Core of a robot joint's output, between the gear's flexible cup and the output flange.

- Datum: the bearing cap's outer face, z = 0; +z toward the motor.
- Flange: face at z = 1.5, 12 mm pilot bore, six M5 threads evenly spaced on a 19 mm circle from 0°, slip holes for two 3 mm dowels on a 22 mm circle at 90° and 270°.
- Crossed roller bearing: inner ring 30 bore, 42 outside, z = 1.5 to 11.5, to be clamped through a shim picked to fit, nominally 0.1.
- Gear cup: boss 27 dia with a 12 bore, face at z = 13.5, same screw and dowel pattern. Its thin diaphragm, outside the boss, must stay free.
- A fixed wall of 46 bore surrounds the cup.
- A tube of 8 mm outside diameter runs through the axis and is held here.
- Torque 54 N m peak, without slip; screws pull about 7 kN each.
- 4,500 a year.

The screws' grip has to carry the torque: 6 x 7 kN x 0.15 x 9.5 mm = 60 N m, just over the 54 N m peak. The dowels are there for a crash. They are pressed into this piece and slip into its neighbours.

That clamping force lands on about 300 mm² of face, some 140 MPa. Only 1.25 mm of metal stands between a dowel and the nearest screw hole. I therefore choose 7075-T6 over 6061, turned from bar and drilled.

A 30 mm body centres the bearing, and a 36 mm collar presses the shim and inner ring against the flange. The collar stops 0.5 mm short of the cup's seat, and only a 27 mm boss goes on to meet the cup, so the diaphragm can flex. Pilots of 11.98 mm at both ends centre cup and flange. The 8.04 mm bore leaves a thin gap in which the tube is bonded.

The model, in FreeCAD:

```python
"""Large output hub."""

import FreeCAD as App
import Part
from FreeCAD import Vector
import math

EDGE = 0.3
GAP = 0.5
CLEAR = {2: 2.4, 2.5: 2.9, 3: 3.4, 4: 4.5, 5: 5.5, 6: 6.6, 8: 9}
PIN_D = 3
CAP_LIP = 1.5
PILOT_D = 12
PILOT_L = 2
TUBE_D = 8
BOND = 0.04
SHIM, NIP = 0.1, 0.03  # each ring of a roller bearing is measured and shimmed, so that it stands 0.02 to 0.04 proud and is clamped

roller_bore = 30
roller_w = 10
hub_d = 36
boss_d = 27
boss_pcd = 19
boss_m = 5

# stations along the axis
roller_z = CAP_LIP + roller_w
shim_z = roller_z - NIP
cup_z = roller_z + 2
top = cup_z + PILOT_L


def contour(start, outside, inside):
    """Corners (r, z) of the half section, up the outside and down the bore, with every proud edge chamfered."""
    sides = []
    for steps in (outside, inside):  # steps (diameter, up to z), from start
        starts = [start] + [z for _, z in steps]
        sides.append([Vector(d / 2, 0, z) for (d, to), low in zip(steps, starts) for z in (low, to)])
    loop, corners = sides[0] + sides[1][::-1], []
    for before, here, after in zip(loop[-1:] + loop, loop, loop[1:] + loop[:1]):
        a, b = before - here, after - here
        size = min(EDGE, 0.4 * a.Length, 0.4 * b.Length)
        if a.cross(b).y > 0:
            corners += [here + a * (size / a.Length), here + b * (size / b.Length)]
        else:
            corners.append(here)
    return corners


def turn(start, outside, inside):
    corners = contour(start, outside, inside)
    half = Part.Face(Part.makePolygon(corners + corners[:1]))
    return half.revolve(Vector(0, 0, 0), Vector(0, 0, 1), 360)


def circle_of(count, pcd, z, start=0):
    """Places on a bolt circle."""
    angles = [math.radians(start + 360 * k / count) for k in range(count)]
    return [Vector(pcd / 2 * math.cos(a), pcd / 2 * math.sin(a), z) for a in angles]


def drill(places, d, depth):
    """Through holes, run 1 mm past the face at each end."""
    return [Part.makeCylinder(d / 2, depth + 2, p + Vector(0, 0, 1), Vector(0, 0, -1)) for p in places]


hub = turn(-PILOT_L,
           [(PILOT_D - 0.02, CAP_LIP), (roller_bore, shim_z + SHIM), (hub_d, cup_z - GAP), (boss_d, cup_z), (PILOT_D - 0.02, top)],
           [(TUBE_D + BOND, top)])

boss_screws = drill(circle_of(6, boss_pcd, cup_z), CLEAR[boss_m], cup_z - CAP_LIP)
boss_pins = drill(circle_of(2, boss_d - 5, cup_z, 90), PIN_D, cup_z - CAP_LIP)

result = hub.cut(boss_screws + boss_pins)
Part.show(result)
```
